- Carries the desk of a music stand, plugs into the column, and gives at least 50 mm of extra height.
- Datum: the top face of the column's bush. The bush guides the stem with ribs on a 19.4 mm circle, from 3 to 53 mm below the datum. All 50 mm must still guide at full height.
- An M6 screw bears straight on the stem, 24 mm below the datum, with 1,250 N. It locks both sliding and swivelling.
- The tilt head takes the stem's upper end in a 19.16 mm socket, 28 mm deep, and is clamped there for good. At the lowest setting the head stands on the datum.
- The desk reaches 217 mm above the socket's floor. Desk and stem together must pack within 400 mm.
- Load: 31 N down.
- 20,000 a year; often plugged and unplugged.

This is a plain piece of steel tube, sawn and powder coated, with no holes: the screw may then bear on it at any height and any turn.

At 19 mm outside it measures 19.14 mm with its coat, which enters the socket and leaves 0.26 mm in the guide. The wall is 2 mm because the screw's tip presses directly on it. A flat tip meets a round tube only along a line, so the paint will still show marks where players tighten hard.

The length is a sum: 28 mm in the socket, 3 mm of rim, 50 mm of guide and 59 mm of extra height make 140 mm. With the desk above it, the packed section is 140 + 217 = 357 mm long, inside the limit.

The part in CadQuery (millimetres):

```python
"""Stem. Its lower end is at z = 0; the brief's datum, the bush's top face, lies 53 mm (full height) to 112 mm (lowest) above that."""

import cadquery as cq

STEM_D = 19
STEM_WALL = 2
STEM_L = 140

result = (
    cq.Workplane("XY")
    .circle(STEM_D / 2)
    .circle(STEM_D / 2 - STEM_WALL)
    .extrude(STEM_L)
)
```
